Squeezed against an upper door, this lower rear door of a shielded data jack drives a wire guide home and clamps the cable's braid. Positions are x back from the jack's face, y up and z out from its centre.

It turns in 1.4 mm sockets at x 13.9, y -8.7, z ±6.5 to ±7.25, in ears whose inner faces are at z ±5.7. The jack's side shoulders, z ±7.25 to ±8.3, end at x 12.05, but for tongues between the doors that taper from y ±3.4 there to ±2.1 at x 13.4. The jack's underside, y -8.05, stops this door 92° open. The guide's tracks lie at z ±5.4 to ±6.5, with a 13 mm crown cresting at x 25.65, y -3.8, cut back above y -2.1 to a 13.37 mm arc about this door's hinge, which holds the guide home; they resist with 60 N over the last 2 mm. The upper door's stiff arms hang at x 28.2, with eyes 1.3 wide at z ±6.85, y -6.8 to -4.8, their lower edges rising to a lip at y -6.5 on the arms' front face. The doors must lock there, and part when this one is pressed about 2° further in. A nylon leaf, free crest at x 24.5 to 24.9, y -9.5, pushes it outward. Cable of 5.5 to 7.5 mm runs along y -1.7, and may get a tie. Yearly need: 500,000.

The door is part of the shield and takes 60 N from the guide, so it is die-cast zinc, nickel plated, a U section with walls of about 0.9 mm. Stubs of 1.3 mm leave 0.1 mm in the sockets for plating and play.

Two round noses, 0.8 mm in radius, run on the guide's tracks. Corner windows in the web let mould steel reach their undersides.

Two teeth, 1.0 mm wide, stand 0.45 mm into the eyes with a 0.3 mm undercut. They are 14.5 mm behind the hinge, so 2.1° of extra squeeze lifts them 0.5 mm and frees them. The web's inner face at y -9.2 bends the leaf by 0.3 mm, which seats them again.

The rear end is a half trough for the cable. Two ribs, 0.3 mm high, bite into the folded braid, and an end flange keeps a tie from slipping off. Laps inside the side walls cover the seam between the doors.

The part in CadQuery (millimetres):

```python
"""Lower door."""

from math import radians, tan
import cadquery as cq

DRAFT, CORE_DRAFT = 0.6, 1.0
LEAN, SHUT_OFF = tan(radians(DRAFT)), tan(radians(3.2))  # slopes of walls, and of faces where steel shuts on steel
CAST_R, PLAY = 0.3, 0.1
FACE_H = 16.1
DECK = FACE_H / 2
PIVOT_X, PIVOT_Y, EAR_Z = 13.9, 8.7, 5.7
STUB_D = 1.3
SOCKET_Z = 6.5
BEAD_R = 0.6
SQUEEZE, OVERSWING = 2.5, 3.2  # degrees past shut: the doors meet each other; one alone meets the shoulders' tongues
DOOR_W, DOOR_Y, DOOR_EDGE, SEAM = 16.8, 10.1, 0.15, 0.2
DOOR_WALL, DOOR_INSIDE = 0.9, 14.7
DOOR_FRONT, DOOR_NOSE, WEB_X, SEAM_END = 12.1, 1.6, 15.4, 25.8
TONGUE_X, NOTCH_Y, NOTCH_TOP = 13.4, 2.3, 3.5  # notches round the shoulders' tongues
WINDOW_X, WINDOW_IN, WINDOW_OUT, WINDOW_R = 24.3, 4.9, 7.6, 0.4
GRIP_PITCH, GRIP_W, GRIP_H, GRIP_LENGTHS = 1.65, 0.6, 0.2, (5.8, 8.0, 10.2)
CAM_X, CAM_Y, CAM_R, CAM_Z = 26.1, 1.5, 0.8, 5.4  # round noses that drive the wire manager
WEB_Y = DOOR_Y - DOOR_WALL
FRONT_X = DOOR_FRONT + SHUT_OFF * (DOOR_Y - DOOR_NOSE - NOTCH_TOP)
NOTCH_X = TONGUE_X + tan(radians(OVERSWING)) * (PIVOT_Y - NOTCH_Y)
SEAM_Y = tan(radians(SQUEEZE)) * (SEAM_END - PIVOT_X) / 2  # half of the seam at its rear end
COLLAR_Y, COLLAR_GAP, COLLAR_W, COLLAR_END = -1.7, 1.6, 8.8, 33.2
BORE_R, BORE_H, COLLAR_WALL = 4.0, 6.0, 0.8
FLANGE_T, FLANGE_H, FLANGE_R = 0.9, 9.8, 5.8
RIB_X, RIB_H, RIB_FOOT, RIB_CREST = (28.0, 30.0), 0.3, 0.7, 0.3  # ribs in the lower trough, lower than a jacket is thick, bite into the folded braid
LOWER_BACK, HEEL, LOWER_WINDOW_END, LOWER_GRIP_X = 28.0, 2.4, 27.1, 17.0
LAP_X, LAP_Z, LAP_H = 15.8, 6.75, 0.9
ARM_X = 28.2
ARM_TIP = -8.3
EYE_Y = -5.8
EYE_Z = 6.85
EYE_L = 2.0
EYE_LOW = EYE_Y - EYE_L / 2
TOOTH_CREST, TOOTH_L, TOOTH_W, TOOTH_LAND, HOOK_RISE = 28.65, 1.5, 1.0, 0.6, 0.3


def outline(points, z0, z1):
    """A closed outline in x and y, extruded from z0 to z1."""
    return cq.Workplane("XY", origin=(0, 0, z0)).polyline(points).close().extrude(z1 - z0)


def block(x0, x1, y0, y1, z0, z1):
    """A box between three pairs of coordinates."""
    return cq.Workplane("XY").box(x1 - x0, y1 - y0, z1 - z0, centered=False).translate((x0, y0, z0))


def panel(u0, u1, v0, v1, radius):
    """A rounded rectangle between two pairs of coordinates."""
    return (
        cq.Sketch()
        .push([((u0 + u1) / 2, (v0 + v1) / 2)])
        .rect(u1 - u0, v1 - v0)
        .reset()
        .vertices()
        .fillet(radius)
    )


def door_room(back, heel):
    """The inside of a door, widest at the seam."""
    depth = WEB_Y - ARM_TIP
    grow = depth * tan(radians(CORE_DRAFT))
    room = (
        cq.Workplane("XZ", origin=((back + grow) / 2, -ARM_TIP, 0))
        .rect(back + grow, DOOR_INSIDE + 2 * grow)
        .extrude(depth, taper=CORE_DRAFT)
    )
    room = room.faces("<Y").edges(">X").chamfer(heel)
    return room.faces("<Y").edges("|X").fillet(CAST_R)


def windows(back):
    """The two corner windows, through which the cams' undersides are cored."""
    depth = DOOR_Y - CAM_Y
    steep, slight = SHUT_OFF * depth, LEAN * depth
    outer = panel(WINDOW_X, back, WINDOW_IN, WINDOW_OUT, WINDOW_R)
    inner = panel(WINDOW_X + steep, back - slight, WINDOW_IN + steep, WINDOW_OUT - slight, PLAY)
    core = (
        cq.Workplane("XZ", origin=(0, -CAM_Y, 0))
        .placeSketch(outer.moved(cq.Location((0, 0, depth))), inner)
        .loft(ruled=True)
        .cut(block(CAM_X, COLLAR_END, -CAM_Y - CAM_R, 0, -DOOR_W, DOOR_W))
    )
    return core.mirror("XY", union=True)


def trough(start, radius, height):
    """One collar half, out to an arc that stands height / 2 from the cable's axis."""
    return (
        cq.Workplane("YZ", origin=(start, COLLAR_Y - height / 2 + radius, 0))
        .circle(radius)
        .extrude(COLLAR_END - start)
        .intersect(block(0, COLLAR_END + 1, COLLAR_Y - FLANGE_H, COLLAR_Y - COLLAR_GAP / 2, -COLLAR_W / 2, COLLAR_W / 2))
    )


top, web, floor = COLLAR_GAP / 2 - COLLAR_Y, EAR_Z - PLAY, COLLAR_Y - BORE_H / 2
half, inside = DOOR_W / 2, DOOR_INSIDE / 2

# a U section with drafted sides
front = [(DOOR_FRONT + DOOR_NOSE, -DOOR_Y), (DOOR_FRONT, DOOR_NOSE - DOOR_Y), (FRONT_X, -NOTCH_TOP), (NOTCH_X, -NOTCH_Y),
         (NOTCH_X + 0.15, -SEAM / 2), (SEAM_END, -SEAM_Y)]
rear = [(LOWER_BACK, -top), (LOWER_BACK - 0.06, HEEL - DOOR_Y), (LOWER_BACK - HEEL, -DOOR_Y)]
profile = (
    outline(front + rear, -half - 1, half + 1)
    .edges("|Z")
    .edges(cq.selectors.BoxSelector((DOOR_FRONT - 0.1, -DOOR_Y - 0.1, -1), (DOOR_FRONT + DOOR_NOSE + 0.1, 1 - PIVOT_Y, 1)))
    .fillet(DOOR_NOSE)
)
wide, narrow = half + LEAN, half - LEAN * (DOOR_Y + 1)
section = [(1, wide), (-DOOR_Y - 1, narrow), (-DOOR_Y - 1, -narrow), (1, -wide)]
door = profile.intersect(cq.Workplane("YZ").polyline(section).close().extrude(COLLAR_END))
door = (
    door.faces("<Z or >Z")
    .edges()
    .filter(lambda e: e.Center().y < -SEAM_Y - 0.01)
    .chamfer(DOOR_EDGE)
)
door = door.cut(door_room(LOWER_BACK - 1.2, HEEL - 0.7)).cut(windows(LOWER_WINDOW_END))

# room for the body's ears
ear_room = block(0, WEB_X, -DOOR_Y, -PIVOT_Y, web, inside + 0.01)
door = door.cut(ear_room.mirror("XY", union=True))

# pivot stubs
stub = (
    cq.Workplane("XY", origin=(PIVOT_X, -PIVOT_Y, SOCKET_Z + PLAY))
    .circle(STUB_D / 2)
    .extrude(inside - SOCKET_Z)
)
door = door.union(stub.mirror("XY", union=True))

# two cams that press the wire manager home
strut = [(CAM_X, CAM_R - CAM_Y), (LOWER_WINDOW_END + 0.3, -CAM_Y), (LOWER_WINDOW_END + 0.3, -CAM_Y - CAM_R), (CAM_X, -CAM_Y - CAM_R)]
cam = (
    outline(strut, CAM_Z, WINDOW_OUT)
    .union(cq.Workplane("XY", origin=(CAM_X, -CAM_Y, CAM_Z)).circle(CAM_R).extrude(WINDOW_OUT - CAM_Z))
    .intersect(profile)
)
door = door.union(cam.mirror("XY", union=True))

# three grip ribs
for n, length in enumerate(GRIP_LENGTHS):
    door = door.union(
        cq.Workplane("XZ", origin=(LOWER_GRIP_X + n * GRIP_PITCH, -DOOR_Y, 0))
        .slot2D(length, GRIP_W, 90)
        .extrude(GRIP_H, taper=30)
    )

door = door.cut(block(SEAM_END, LOWER_BACK, -top, 0, -CAM_Z, CAM_Z))

# laps that close the seam from inside
wall = inside + 0.25
lap = [(-WEB_Y, LAP_Z - 0.1), (LAP_H, LAP_Z), (LAP_H, wall - 0.2), (-SEAM_Y, wall - 0.2), (-SEAM_Y, wall), (-WEB_Y, wall)]
wedge = [(LAP_X, -WEB_Y), (WINDOW_X - 0.1, -WEB_Y), (WINDOW_X - 0.3, LAP_H), (LAP_X + 0.2, LAP_H)]
laps = (
    cq.Workplane("YZ")
    .polyline(lap)
    .close()
    .extrude(WINDOW_X)
    .intersect(outline(wedge, -DOOR_W, DOOR_W))
    .mirror("XY", union=True)
)
door = door.union(laps)

# the web ends in a bead on the hinge's axis, which closes the gap; its square outer corner is the opening stop
door = (
    door.cut(block(0, PIVOT_X - BEAD_R, -DOOR_Y, -DECK, -web, web))
    .union(block(PIVOT_X - BEAD_R, PIVOT_X + BEAD_R, -DOOR_Y, -PIVOT_Y, -web, web))
    .union(cq.Workplane("XY", origin=(PIVOT_X, -PIVOT_Y, -web)).circle(BEAD_R).extrude(2 * web))
)

# raked teeth, on ribs that the upper door's arms lie against
foot, throat = LOWER_BACK - 0.1, EYE_LOW + HOOK_RISE
tooth = [(foot, throat), (ARM_X, throat), (TOOTH_CREST, EYE_LOW), (TOOTH_CREST, EYE_LOW + TOOTH_LAND),
         (ARM_X, EYE_LOW + TOOTH_L), (ARM_X, -top - 0.2), (foot, -top)]
teeth = outline(tooth, EYE_Z - TOOTH_W / 2, EYE_Z + TOOTH_W / 2).mirror("XY", union=True)
door = door.union(teeth)

# collar
flange = trough(COLLAR_END - FLANGE_T, FLANGE_R, FLANGE_H).edges("%CIRCLE").fillet(CAST_R)
collar = flange.union(trough(LOWER_BACK - 0.5, BORE_R + COLLAR_WALL, BORE_H + 2 * COLLAR_WALL))
door = door.union(collar)
door = (
    door.edges("%ELLIPSE")
    .edges(cq.selectors.NearestToPointSelector((LOWER_BACK, floor - COLLAR_WALL, 0)))
    .fillet(2 * CAST_R)
)
door = door.cut(trough(SEAM_END, BORE_R, BORE_H))

# cable ribs, rooted in the collar's wall
root = RIB_FOOT / 2 + (RIB_FOOT - RIB_CREST) / 4
for x in RIB_X:
    rib = [(x - root, floor - RIB_H / 2), (x + root, floor - RIB_H / 2),
           (x + RIB_CREST / 2, floor + RIB_H), (x - RIB_CREST / 2, floor + RIB_H)]
    door = door.union(outline(rib, -BORE_R / 2, BORE_R / 2))

result = door
```
